Water reaches the middle of a spray rail through a tee and runs to the nearest nozzle fitting on each side. We need the short piece of line between them.

Take the tee's centre as zero; the nozzle fitting's centre is 75 mm away. Both have push-in ports for 10 mm tube. A port's mouth is 27 mm from its fitting's centre and its seat is 6 mm from it. The nozzle fittings are clamped to a thin sheet hood, which must not be pushed out of shape.

Pressure is up to 10 bar, and temperature 0 to 50 °C. The line is wet inside and often outside. Per year: 600.

Rigid PA6 tube, 10 mm outside and 7.5 mm inside, suits the ports and is simply cut to length. At 10 bar its wall sees 1 × 7.5 / (2 × 1.25) = 3 MPa.

The length needs the thought. Nylon grows when it is wet and warm; I allow 3%, to be tested. The seats are 75 − 2 × 6 = 63 mm apart. A tube of that length would push the fittings apart and bend the hood.

So it is 60 mm long and stops 1.5 mm short of each seat. It can grow by 1.8 mm and still float. Each end remains 19.5 mm inside its port, past the seal and the collet that grip it.

The part in CadQuery (millimetres):

```python
"""Feed tube, along z. Its end in the tee is z = 0, which lies 7.5 mm from the tee's centre."""

import cadquery as cq

TUBE_D = 10
TUBE_BORE = 7.5
PORT_L = 27
TUBE_IN = 21
PORT_SEAT = PORT_L - TUBE_IN
NOZZLE_PITCH = 150


TUBE_PLAY = 1.5  # each end of a rail's tube stops short of its seat, for wet, warm polyamide to grow
TUBE_END = PORT_SEAT + TUBE_PLAY
SHORT_TUBE = NOZZLE_PITCH / 2 - 2 * TUBE_END


def make_feed_tube():
    return cq.Workplane("XY").circle(TUBE_D / 2).circle(TUBE_BORE / 2).extrude(SHORT_TUBE)


result = make_feed_tube()
```
